Two upright guide shafts stand on the vehicle's steel floor plate, 200 mm apart. A sprung wheel carriage slides on them, and something has to hold their upper ends. That is this part.

From the floor plate's top, midway between the shafts:
- The shafts are 16 mm thick and end in a shoulder at 230 mm. Above it stands a 12 mm pilot, 4 mm long, with an M8 thread inside.
- The carriage reaches 127 mm to each side and up to 177 mm high.
- A frame member runs beside the pair, 43 mm outboard of the shafts' line.

At the top of travel a spring round each shaft pushes up with 238 N. When the wheel pulls hardest, the shafts' tops are pushed along the row with up to 204 N in all. The shafts must stay parallel or the carriage will bind. 60 a year, indoors.

The shafts' tops need a beam, and the carriage has to pass under it, so I fold one strip into a portal with feet: S235, 4.76 mm thick and 50 mm wide. The legs stand 270 mm apart inside, 8 mm clear of the carriage on each side. The beam's underside is at 230 mm, on the shafts' shoulders.

The sideways push bends each leg with about 204 x 230 / 4 = 11.7 N·m. The strip has 50 x 4.76² / 6 = 189 mm³, so that is 62 MPa. A spring 35 mm from a leg adds at most 8.3 N·m, or 44 MPa. At a shaft's 12 mm seat, where 38 mm of width is left, the two come to at most 17 N·m over 143 mm³, or 118 MPa: half the yield.

Folding isn't accurate enough for parallel shafts. The two 12 mm seats in the beam are therefore reamed after folding, in the jig used for the floor plate's seats, and masked when the part is zinc plated. Each foot has two 6.6 mm holes, 26 mm apart across the strip.

The model, in CadQuery:

```python
"""Bridge."""

import cadquery as cq

BRIDGE_T = 4.76
CLEAR = {3: 3.4, 4: 4.5, 5: 5.5, 6: 6.6, 8: 9}  # clearance holes by thread
GUIDE_SPAN = 200
GUIDE_L = 230
GUIDE_PILOT_D = 12
BRIDGE_W, BRIDGE_IN, BRIDGE_OUT = 50, 135, 175
BRIDGE_BOLTS = [(x, y) for x in (-13, 13) for y in (-163, 163)]
BEND_IN = 5
BEND_OUT = BEND_IN + BRIDGE_T
TOP = GUIDE_L + BRIDGE_T


def holes(points, d):
    return cq.Workplane("XY").workplane(offset=-1).pushPoints(points).circle(d / 2).extrude(TOP + 2)


# Half of the folded sheet, mirrored about the middle
part = (
    cq.Workplane("YZ")
    .moveTo(0, GUIDE_L)
    .lineTo(BRIDGE_IN - BEND_IN, GUIDE_L)
    .tangentArcPoint((BEND_IN, -BEND_IN))
    .lineTo(BRIDGE_IN, BEND_OUT)
    .tangentArcPoint((BEND_OUT, -BEND_OUT))
    .lineTo(BRIDGE_OUT, 0)
    .lineTo(BRIDGE_OUT, BRIDGE_T)
    .lineTo(BRIDGE_IN + BEND_OUT, BRIDGE_T)
    .tangentArcPoint((-BEND_IN, BEND_IN))
    .lineTo(BRIDGE_IN + BRIDGE_T, TOP - BEND_OUT)
    .tangentArcPoint((-BEND_OUT, BEND_OUT))
    .lineTo(0, TOP)
    .close()
    .extrude(BRIDGE_W / 2, both=True)
    .mirror("XZ", union=True)
)

part = part.cut(holes(BRIDGE_BOLTS, CLEAR[6]))
part = part.cut(holes([(0, -GUIDE_SPAN / 2), (0, GUIDE_SPAN / 2)], GUIDE_PILOT_D))

result = part
```
